Two of these beams, one each side, tie a drone's battery bay to its wing, so 300 are needed a year. Measured from the beam's rear end, it passes or ends in 4 mm bulkheads centred at 2, 357 and 682 mm. From the first to the second, its top edge is bonded under the wing deck. An angle cleat at the main spar is bolted to its inner face with two M4 screws, 158.5 and 194.5 mm from the rear end and 17 mm under the top. The cargo box slides past 53 mm under the deck and must not touch. In a 3 g landing the front legs push up and the packs press down, which leaves 54 N·m of bending per beam at the cleat. The bonded shells share it, by an unknown amount.

Bending in one plane, over nearly 700 mm, wants depth rather than thickness. The box allows 53 mm; I take 46 mm and keep 7 mm clear. A 4 mm plywood strip of that depth, cut by laser, bonds directly to plywood deck and bulkheads.

At the cleat's holes the section keeps about 1,350 mm³ for its top edge. If the beam carried all 54 N·m alone, it would see 40 MPa. Aircraft plywood holds that along its grain, but not with much to spare, so the shells' share is my reserve and a drop test must confirm it.

The beam is 684 mm long, flush with the outer faces of the end bulkheads, so each joint has the full 4 mm of wood. The height is constant, because it then slides through all three slots from one end. Two 4.2 mm holes take the cleat's screws. Left and right are the same piece.

The part in build123d (millimetres):

```python
"""Longeron. Its rear end is at y = -172 and its top edge at z = 0; y runs forward."""

from build123d import *

wing_z, incidence = 338, 3
thick_ply = 4
spar_y = 5
spar_z = 8.5
rear_spar_y = -150
rear_spar_z = 7.5
nose_y = 510
bay_y = -170
longeron_height = 46
cleat_bolt = (18, 17)
WING = Location((0, 0, wing_z), (incidence, 0, 0))
MAIN_SPAR, REAR_SPAR = Pos(0, spar_y, spar_z), Pos(0, rear_spar_y, rear_spar_z)
spar_places = [(WING * s).position for s in (MAIN_SPAR, REAR_SPAR)]
half_ply = thick_ply / 2

with BuildPart() as part:
    with BuildSketch(Plane.YZ):
        with Locations(((nose_y + bay_y) / 2, 0)):
            Rectangle(nose_y - bay_y + thick_ply, longeron_height, align=(Align.CENTER, Align.MAX))
        with Locations(*[(spar_places[0].Y + way * cleat_bolt[0], -cleat_bolt[1]) for way in (1, -1)]):
            Circle(2.1, mode=Mode.SUBTRACT)
    extrude(amount=half_ply, both=True)

result = part.part
```
